The camera head of an outdoor robot turns endlessly on this spindle. Heights are in mm from the middle of the worm wheel that drives it.

- Worm wheel: bore 25, from −6 to 6, driven through a 6 × 6 × 10 key; 21 N m when someone pushes a camera.
- Loose spacer on the same diameter, from 6 to 27.
- Two 6008 bearings (40 × 68 × 15), from 27 to 57.
- Rotary lip seal on a 50 mm diameter, from 62 to 70. Rain reaches it.
- Turntable: underside at 78, four M5 tapped holes on a 64 mm circle. It is joined before the bearings go on.
- The fixed housing reaches up to 70 outside the seal.
- A cap below, held by four M3 screws on a 19 mm circle, must clamp wheel, spacer and bearings together.
- A 24-way socket, 12.9 in diameter and 20 long, sits inside from −4 to 16, with its cables leading up.
- The head weighs 11.5 kg; a 100 N push acts up to 200 above the bearings.

Yearly need: 150.

Everything that must run true is on one axis, so all seats are turned in one chucking. Rain reaches the lip seal's track, and a rusty track would cut the seal, so the bar is 303 stainless, which also turns well.

The diameters step up from the foot: 25 mm for the wheel, 40 for the bearings, a 47 mm collar that stops the upper inner ring, then 50 for the seal. All parts go on from below. The foot ends at −5.5, half a millimetre short of the wheel's lower face, so the cap presses on the wheel and not on the spindle.

A 13 mm bore runs right through for socket and cables. It leaves 6 mm of wall in the foot, just enough for the M3 threads. On top, an 80 mm flange 6 mm thick takes four countersunk screws from below, and clears the fixed housing by 2 mm. The 100 N push bends it with only 20 N m, so the bearings' bore, not strength, sets the thickness.

The model, in FreeCAD:

```python
"""Pan spindle."""

import math
import FreeCAD as App
import Part
from FreeCAD import Vector

BOX_Z = (983, 1016, 1045, 1083, 1089)  # heights from the ground of the box under the head; the worm drive stands on the last, its top
PAN_BEARING_Z = 1137
TURNTABLE_Z = (1188, 1194)
SPINDLE_BOLT_R = 32
SPINDLE_BORE = 13
SPINDLE_SCREW_R = 9.5
WORM_FACE = 12
WORM_BLOCK = (56, 42)
SHAFT_D = 25
CLEARANCE = {1.6: 1.8, 2.5: 2.9, 3: 3.4, 4: 4.5, 5: 5.5, 6: 6.6, 8: 9}
BEARINGS = {"608": (8, 22, 7), "6001": (12, 28, 8), "6004": (20, 42, 12), "6005": (25, 47, 12), "6008": (40, 68, 15)}
SNUG = 0.01  # a k5 seat stands this much over its bearing's bore


def sin(degrees):
    return math.sin(math.radians(degrees))


def cos(degrees):
    return math.cos(math.radians(degrees))


def polar(r, degrees):
    return r * cos(degrees), r * sin(degrees)


def circle_of(r, count, start=0):
    return [polar(r, start + 360 * k / count) for k in range(count)]


def half_section(*points):
    """Radius and height of a round piece."""
    corners = [Vector(x, 0, z) for x, z in points]
    return Part.Face(Part.makePolygon(corners + corners[:1]))


def holes(shape, z, points, d, depth):
    """Holes going up from the height z."""
    return shape.cut([Part.makeCylinder(d / 2, depth, Vector(x, y, z)) for x, y in points])


def countersunk(shape, z, points, size, depth):
    """Clearance holes for ISO 10642 screws."""
    shape = holes(shape, z, points, CLEARANCE[size], depth)
    return shape.cut([Part.makeCone(1.12 * size, 0, 1.12 * size, Vector(x, y, z)) for x, y in points])


def key_seat(shape, shaft, key, length, z):
    """DIN 6885 seat in a shaft along z, toward +x."""
    x, w, h = shaft / 2 - SEAT_DEPTH[key], key / 2, (length - key) / 2
    slot = Part.Wire([
        Part.LineSegment(Vector(x, w, z - h), Vector(x, w, z + h)).toShape(),
        Part.Arc(Vector(x, w, z + h), Vector(x, 0, z + h + w), Vector(x, -w, z + h)).toShape(),
        Part.LineSegment(Vector(x, -w, z + h), Vector(x, -w, z - h)).toShape(),
        Part.Arc(Vector(x, -w, z - h), Vector(x, 0, z - h - w), Vector(x, w, z - h)).toShape(),
    ])
    return shape.cut(Part.Face(slot).extrude(Vector(key, 0, 0)))


SEAT_DEPTH = {4: 2.5, 5: 3, 6: 3.5}
PAN_WHEEL_Z = BOX_Z[4] + WORM_BLOCK[1] / 2
SPINDLE_BOLTS = circle_of(SPINDLE_BOLT_R, 4, 45)
SPINDLE_SCREWS = circle_of(SPINDLE_SCREW_R, 4, 45)

top, bearing, wheel, bore = TURNTABLE_Z[0], PAN_BEARING_Z + 2 * BEARINGS["6008"][2], PAN_WHEEL_Z - WORM_FACE / 2, SPINDLE_BORE / 2
r, seat = (SHAFT_D + SNUG) / 2, (BEARINGS["6008"][0] + SNUG) / 2
edge = [(bore, wheel + 0.5), (r - 0.5, wheel + 0.5), (r, wheel + 1), (r, PAN_BEARING_Z + 0.5),
        (19.5, PAN_BEARING_Z + 0.5), (seat, PAN_BEARING_Z + 1), (seat, bearing), (23.5, bearing), (23.5, bearing + 1), (25, bearing + 4), (25, top - 6), (40, top - 6), (40, top), (bore, top)]
spindle = half_section(*((x, z - PAN_WHEEL_Z) for x, z in edge)).revolve(Vector(0, 0, 0), Vector(0, 0, 1), 360)
spindle = key_seat(spindle, SHAFT_D, 6, 10, 0.5)
spindle = holes(spindle, 0.5 - WORM_FACE / 2, SPINDLE_SCREWS, 3, 10)
spindle = countersunk(spindle, top - 6 - PAN_WHEEL_Z, SPINDLE_BOLTS, 5, 6)

result = spindle
Part.show(result)
```
